Insulation between a motor winding and the steel slot it lies in.

- The stack is 50.4 mm long. Measured from the motor's axis, the slot widens from 3.3 mm at radius 19.7 to 7.5 mm at 31.5, with bottom corners of radius 3.05. It opens to the bore through a 2 mm gap.
- 54 enamelled wires of 0.75 mm are drawn in from the bore after this part is in place. A separate piece then closes the slot from inside it.
- The winding runs from 240 V and is tested at 1,500 V against the steel.
- The winding may reach 150 °C, where a thermostat trips; the whole is varnished afterwards.
- It must take as little of the slot as it can, and the wires must not touch the stack's end edges.
- Make 54,000 a year.

The wires come in from the bore, so the liner is a trough open on that side. I die-cut it flat from 0.25 mm PPSU film and fold it hot to the slot's shape. At roughly 15 kV/mm the film stands about 3.7 kV, well above the 1,500 V test, and takes only a quarter of a millimetre from each wall.

The legs run right up to radius 19.7, under the tooth tips. The steel flanks are then covered over their full height, and the closing piece has something to overlap.

The liner is 55.4 mm long and stands 2.5 mm out at each end. That keeps the wires off the sharp edges where they turn, and puts 2.5 mm of surface between copper and steel. Varnish fixes it in place.

The part in CadQuery (millimetres):

```python
"""Slot liner. Its legs run right up under the tooth tips."""

from math import cos, radians, tan
import cadquery as cq

FILM = 0.25
SHEET = 0.35
SHEETS = 144
STACK = SHEET * SHEETS
SLOTS = 18
TOOTH_W = 3.6
SLOT_IN = 19.7
SLOT_OUT = 31.5
SLOT_R = 3.05
SLOT_ANGLE = 360 / SLOTS
CUFF = 2.5


def slot_half(x, inset=0.0):
    """Half the width of a slot between parallel teeth, x from the axis."""
    half = radians(SLOT_ANGLE / 2)
    return x * tan(half) - (TOOTH_W / 2 + inset) / cos(half)


def trapezoid(x0, x1, half0, half1, r1):
    return (
        cq.Sketch()
        .polygon([(x0, -half0), (x1, -half1), (x1, half1), (x0, half0), (x0, -half0)])
        .vertices(">X")
        .fillet(r1)
        .reset()
    )


def slot_outline(start, inset=0.0):
    end = SLOT_OUT - inset
    return trapezoid(start, end, slot_half(start, inset), slot_half(end, inset), SLOT_R - inset)


length = STACK + 2 * CUFF
bore = cq.Workplane("XY").placeSketch(slot_outline(SLOT_IN - FILM, FILM)).extrude(length)
liner = cq.Workplane("XY").placeSketch(slot_outline(SLOT_IN)).extrude(length).cut(bore)

result = liner
```
